In a transformer coil 380 mm high, the outer winding has four layers of about 10.5 turns at 12 V a turn, and this part separates the second layer from the third and helps to hold them together when a fault tries to burst the coil. The second layer measures 454 x 228 mm outside with 60 mm corners; the third lies against it along the sides but stands 10 mm off at the short ends, and the layers' 5 mm pitch must also hold the 4.5 mm wire and its glass covering. Heights count from the coil's bottom: the turns lie between 13.5 and 370 mm, support blocks press at 0, and four strands, together 31 mm high, step out from layer two to three at 13.5 to 45 mm, where one side runs into a front corner; the winding may reach 190 °C, takes 10 kV impulses, and 900 are needed a year.

The winding turns back at the bottom, so the voltage between these layers is greatest at the top: 2 x 10.5 x 12 = 252 V. Impulses add far more, and that has to be tested.

I use one turn of 0.18 mm aramid paper, which stands the heat and fits with the wire's covering in the 0.5 mm left by the layer pitch. Dots of resin on it melt in the varnish bake and bond the layers along the sides, so that they resist bending together.

The paper is 372 mm high. It passes the turns by 9.5 mm below and 6 mm above, so away from the notch there is no short path round its edge, yet stops 4 mm inside each end of the coil, where the blocks can't crush it.

A notch 30 mm wide and 56 mm deep in the lower edge lets the four strands through. It reaches 60 mm above the coil's bottom, about 15 mm over the top strand. In those 15 mm the next turns of the two layers face each other without paper, the one short path between them. They are only 2 x 12 = 24 V apart, which their glass covering bears; the impulse test must cover this spot too.

It is wound in on the coil winder, from a strip 1280 mm long: 1260 mm to go round the layer, and 20 mm more so that its ends overlap. They do so at the rear short end of the coil, where the 10 mm gap has room for the second thickness. A butt joint along a side would leave only the glass covering between the layers.

Sticks 8 mm wide keep that gap open, one at the middle and one 50 mm to each side. The overlap lies 15 to 35 mm from the middle, and so 11 mm clear of the stick on either hand. An iron melts the resin dots in it, which holds the outer end flat while the third layer is wound; the model draws the two ends there as one piece.

The model, in FreeCAD:

```python
"""Middle layer paper.

z = 0 lies at half the coil's height, 190 mm above its bottom. The coil's front faces -x.
"""

import FreeCAD as App
import Part
from FreeCAD import Vector

LEG_W = 110
STACK = 260
COIL_H = 380
HV_TURNS = 42
HV_LAYERS = 4
TURN_PITCH = 31
LAYER_PAPER_T = 0.18  # aramid; its resin dots bond the layers, and a test must show that it bears the impulses
STEP_OUT_W = 30
STEP_OUT_DEPTH = 60
LAP_L, LAP_Y = 20, 25  # the strip's ends overlap at the coil's rear, midway between two sticks
INNER_LAYER_H = (HV_TURNS / HV_LAYERS + 1) * TURN_PITCH
OUTER_LAYER_H = INNER_LAYER_H + TURN_PITCH / 2
FORM_T = 2
FORM_R = 3
FORM_PLAY = 2
WEDGE_ROOM = 20
LV_BUILD, HV_BUILD, DUCT, BARRIER_T = 12, 10, 10, 1  # BUILD: half of a winding
FORM_X, FORM_Y = STACK / 2 + WEDGE_ROOM, LEG_W / 2 + FORM_PLAY
LV_X, LV_Y = FORM_X + FORM_T + DUCT, FORM_Y + FORM_T
BARRIER_X, BARRIER_Y = LV_X + 2 * LV_BUILD + 2 * DUCT, LV_Y + 2 * LV_BUILD + DUCT
HV_X, HV_Y = BARRIER_X + BARRIER_T + DUCT, BARRIER_Y + BARRIER_T + DUCT
HV_FACES = [(HV_X + k * HV_BUILD / 2 + k // 2 * DUCT, HV_Y + k * HV_BUILD / 2) for k in range(HV_LAYERS)]
FLAT_Y = FORM_Y - FORM_R  # half the flat of every layer's end
HV_R = HV_Y - FLAT_Y  # the inside corners of the primary's first layer
CORNER_X = HV_X - HV_R  # their centres, and those of the barrier's corners


def layer_block(x, y, height):
    """A block out to one face of a coil's layer; the corner radius grows with the build."""
    block = Part.makeBox(2 * x, 2 * y, height, Vector(-x, -y, -height / 2))
    corners = [e for e in block.Edges if e.BoundBox.ZLength > height / 2]
    return block.makeFillet(y - FLAT_Y, corners)


def insulating_tube(x, y, wall, height):
    return layer_block(x + wall, y + wall, height).cut(layer_block(x, y, height))


layer = 2

x, y = (face + HV_BUILD / 2 for face in HV_FACES[layer - 1])
paper = insulating_tube(x - LAYER_PAPER_T, y - LAYER_PAPER_T, LAYER_PAPER_T, OUTER_LAYER_H)
step_out = Vector(x, 0, COIL_H / 2) if layer % 2 else Vector(-CORNER_X, y, -COIL_H / 2)
notch = Part.makeBox(
    STEP_OUT_W, STEP_OUT_W, 2 * STEP_OUT_DEPTH,
    step_out - Vector(STEP_OUT_W / 2, STEP_OUT_W / 2, STEP_OUT_DEPTH),
)
# The strip's outer end, bonded onto the inner one
lap = Part.makeBox(LAYER_PAPER_T, LAP_L, OUTER_LAYER_H, Vector(x, LAP_Y - LAP_L / 2, -OUTER_LAYER_H / 2))

result = paper.cut(notch).fuse(lap)
Part.show(result)
```
